Each of a gripper's three jaws carries a finger and slides 6.1 mm outward in a greased channel 18.04 mm wide, under plates 10 mm above the channel floor, 7 mm thick and 10.3 mm apart. With the jaw closed, and measured from the gripper's axis and the jaw's sole, a rising and falling driver engages it by a hook 9.8 mm wide and 3 mm thick on a 4.6 mm web, with a 3.4 mm groove behind; the hook's outer face leans inward at 35° from the axis and meets the sole at 15.8 mm. The finger has a 6 mm tenon at 23 mm and two M4 screws 15 mm apart, a cover 17 mm above the floor reaches out to 11 mm, the driver's pocket in the floor ends at 20 mm, the body ends at 34.3 mm, a switching cam needs a round-topped room 8 mm wide and 8 mm high at its crown under the jaw's outer end, and loads reach 1,100 N upward or 40 N·m tipping; make 1,200 a year.

Sliding under load calls for a hard surface on a tough core: 16MnCr5, milled, case-hardened, then ground on the foot and in the finger's slot.

- The section is an inverted T. The foot is 18 mm wide and 9.96 mm high, with 0.02 mm a face; the 10 mm neck clears the plates by 0.15 mm a side.
- The sloping T-slot is 10.4 mm wide and 3.1 mm deep, with a 5.2 mm throat and lips 3 mm thick. No grinding wheel reaches inside, so it is milled to size before hardening, with 0.1 mm of play on the hook.
- The inner corners are mitred so that three jaws can meet at the centre.
- The finger pads start at 11.5 mm, clear of the cover. The lower nose behind them still reaches under it when the jaw is open.
- A 6 mm cross hole in the foot stores grease for the channel's walls.
- An arch under the outer end stops 2.3 mm short of the pocket, so the sole keeps it shut.

CAD program (CadQuery, mm):

```python
"""Jaw."""

import math
import cadquery as cq

PITCH = {3: 0.5, 4: 0.7, 5: 0.8, 6: 1.0}
EDGE = 0.4  # chamfer on outer edges
LEAD = 0.3  # lead-in of small holes
BODY_D, BODY_H = 75, 45
FLAT = 34.3  # axis to the end of the body, and of the closed jaw
FOOT_W, CHANNEL_Z = 18, 35
PLAY = 0.02  # on each sliding face of a jaw, once the body's channel has its hard coat
WEDGE_ANGLE = 35  # from the axis
RATIO = math.tan(math.radians(WEDGE_ANGLE))
PLATE_T = 7
TOP_Z = BODY_H + PLATE_T
FOOT_H = BODY_H - CHANNEL_Z - 2 * PLAY
NECK_W, NECK_H = 10, TOP_Z - CHANNEL_Z - 0.15
JAW_H, PAD_FROM = 18.5, 11.5
KEY_AT, KEY_W = 23, 6  # H7 slot for the finger's tenon
FINGER_M, FINGER_SPAN = 4, 15
KEY_DEPTH, FINGER_THREAD = 2.5, 6
UNDERCUT_H, UNDERCUT_DEPTH = 1, 0.2  # run-out for the grinding wheel
ARCH_W, ARCH_H = 8, 8  # takes a switching cam
ARCH_DEPTH = 12  # ends 2.3 outside the wedge's pocket, so the sole keeps chips out
RESERVOIR_D, RESERVOIR_AT = 6, 17.8  # filled with grease for the channel's walls; it lightens the jaw
RAMP_AT = 15.8  # where the ramp meets the sole
HOOK_T, HOOK_PLAY, LIP_T = 3, 0.1, 3  # square to the ramp
HOOK_SLOT_W, THROAT_W = 10.4, 5.2  # milled to size before hardening, in place of a wire cut after it
NOSE, LIP_NOSE, MITRE_GAP = 4.3, 3.3, 0.3  # blunt inner ends; the nose stays under the centre cover when the jaws are open
LIP_AT = RAMP_AT - (HOOK_T + HOOK_PLAY + LIP_T) / math.cos(math.radians(WEDGE_ANGLE))


def turned(angle, along, across=0):
    """x, y of a place that is given along and across the direction angle."""
    c, s = math.cos(math.radians(angle)), math.sin(math.radians(angle))
    return along * c - across * s, along * s + across * c


def side(angle, distance):
    """An upright plane that looks outward: x across, y up."""
    return cq.Plane(origin=(*turned(angle, distance), 0), xDir=(*turned(angle, 0, 1), 0), normal=(*turned(angle, 1), 0))


def ramp(at, angle=0):
    """A plane across a ramp that passes through (at, 0): x across the jaw, y square to the ramp and inward, z up the slope."""
    lean = math.radians(WEDGE_ANGLE)
    return cq.Plane(origin=(*turned(angle, at), 0), xDir=(*turned(angle, 0, 1), 0), normal=(*turned(angle, -math.sin(lean)), math.cos(lean)))


def drilled_depth(m, thread):
    """The core hole goes three pitches past the thread."""
    return thread + 3 * PITCH[m]


FINGER_HOLES = [(KEY_AT + way * FINGER_SPAN / 2, 0) for way in (-1, 1)]

# Foot, with its inner corners mitred to clear the other jaws
jaw = (
    cq.Workplane("XZ")
    .polyline([(LIP_AT, 0), (FLAT, 0), (FLAT, FOOT_H), (LIP_NOSE, FOOT_H), (LIP_NOSE, (LIP_AT - LIP_NOSE) / RATIO)])
    .close()
    .extrude(FOOT_W / 2, both=True)
    .faces("<Z")
    .edges("|X")
    .chamfer(EDGE)
)
for way in (-1, 1):
    jaw = jaw.cut(cq.Workplane(side(way * 150, -MITRE_GAP)).box(BODY_D, BODY_D, BODY_D, centered=(True, True, False)))

# Neck and finger pads
neck = (
    cq.Workplane("XZ")
    .polyline([
        (RAMP_AT - FOOT_H * RATIO, FOOT_H), (FLAT, FOOT_H), (FLAT, JAW_H), (PAD_FROM, JAW_H), (PAD_FROM, NECK_H),
        (NOSE, NECK_H), (NOSE, (RAMP_AT - NOSE) / RATIO),
    ])
    .close()
    .extrude(NECK_W / 2, both=True)
)
undercuts = (
    cq.Workplane("XY", origin=(0, 0, FOOT_H))
    .pushPoints([(0, way * NECK_W / 2) for way in (-1, 1)])
    .box(BODY_D, 2 * UNDERCUT_DEPTH, UNDERCUT_H, centered=(True, True, False))
)
key_slot = cq.Workplane("XY", origin=(KEY_AT, 0, JAW_H)).rect(KEY_W, FOOT_W).extrude(-KEY_DEPTH)
jaw = jaw.union(neck).cut(undercuts).cut(key_slot).edges(">Z").chamfer(EDGE)
jaw = (
    jaw.faces(">Z")
    .workplane(origin=(0, 0, JAW_H))
    .pushPoints(FINGER_HOLES)
    .cskHole(FINGER_M, FINGER_M + 2 * LEAD, 90, FINGER_THREAD)
    .pushPoints(FINGER_HOLES)
    .hole(FINGER_M - PITCH[FINGER_M], drilled_depth(FINGER_M, FINGER_THREAD))
)

# Sloping T-slot for the wedge's hook
for width, depth in ((HOOK_SLOT_W, HOOK_T + HOOK_PLAY), (THROAT_W, RAMP_AT)):
    jaw = jaw.cut(cq.Workplane(ramp(RAMP_AT)).rect(width, depth, centered=(True, False)).extrude(2 * JAW_H, both=True))

# Arch
jaw = (
    jaw.cut(cq.Workplane(side(0, FLAT)).slot2D(2 * ARCH_H, ARCH_W, 90).extrude(-ARCH_DEPTH))
    .faces(">X")
    .edges(cq.selectors.BoxSelector((FLAT - 1, -ARCH_W / 2 - EDGE, EDGE), (FLAT + 1, ARCH_W / 2 + EDGE, ARCH_H + EDGE)))
    .chamfer(EDGE)
)

# Chamfers on the upright edges of the outer end
for width, z, high in ((FOOT_W, 0, FOOT_H), (NECK_W, FOOT_H + UNDERCUT_H, JAW_H)):
    jaw = jaw.cut(
        cq.Workplane("XY", origin=(0, 0, z))
        .pushPoints([(FLAT, way * width / 2) for way in (-1, 1)])
        .polygon(4, 2 * EDGE)
        .extrude(high)
    )

# Grease reservoir across the foot
jaw = jaw.cut(
    cq.Workplane("XZ", origin=(RESERVOIR_AT, 0, FOOT_H / 2)).circle(RESERVOIR_D / 2).extrude(FOOT_W / 2, both=True)
)

result = jaw
```
